- Seals one end of a translucent ring that glows round a robot's tool end. Each arm has one at either end.
- The ring's end face and the metal face opposite are both flat, about Ø70 to Ø75, and 0.76 mm apart once the screws are tight. Metal posts set that distance.
- On one side the metal has a centring lip of Ø69.9, 1 mm high. On the other side nothing centres the seal.
- The outer edge is in view, next to the light.
- Splashes to IP54, rooms up to 40 °C, warmth from the lamps.
- 1,000 a year.

Since posts fix the gap, the sheet's thickness sets the squeeze: 1 mm pressed to 0.76 mm is 24%. That takes up small errors in the ring's height without loading the ring much.

Silicone stays soft beside warm lamps and can be had in a pale, translucent grade, so the edge blends with the light.

The seal uses the whole land, Ø70 to Ø75, because 2.5 mm is already narrow. Its bore slips over the Ø69.9 lip on one side; on the other it has to be laid on by hand. A plain ring is punched from sheet, and the same piece serves both ends.

The part in FreeCAD (millimetres):

```python
"""Light seal."""

import FreeCAD as App
import Part
from FreeCAD import Vector

FLAT_SEAL = 1
SMALL_D = 75
LIGHT_WALL = 2.5

outside = Part.makeCylinder(SMALL_D / 2, FLAT_SEAL)
bore = Part.makeCylinder(SMALL_D / 2 - LIGHT_WALL, FLAT_SEAL + 2, Vector(0, 0, -1))
seal = outside.cut(bore)

result = seal
Part.show(result)
```
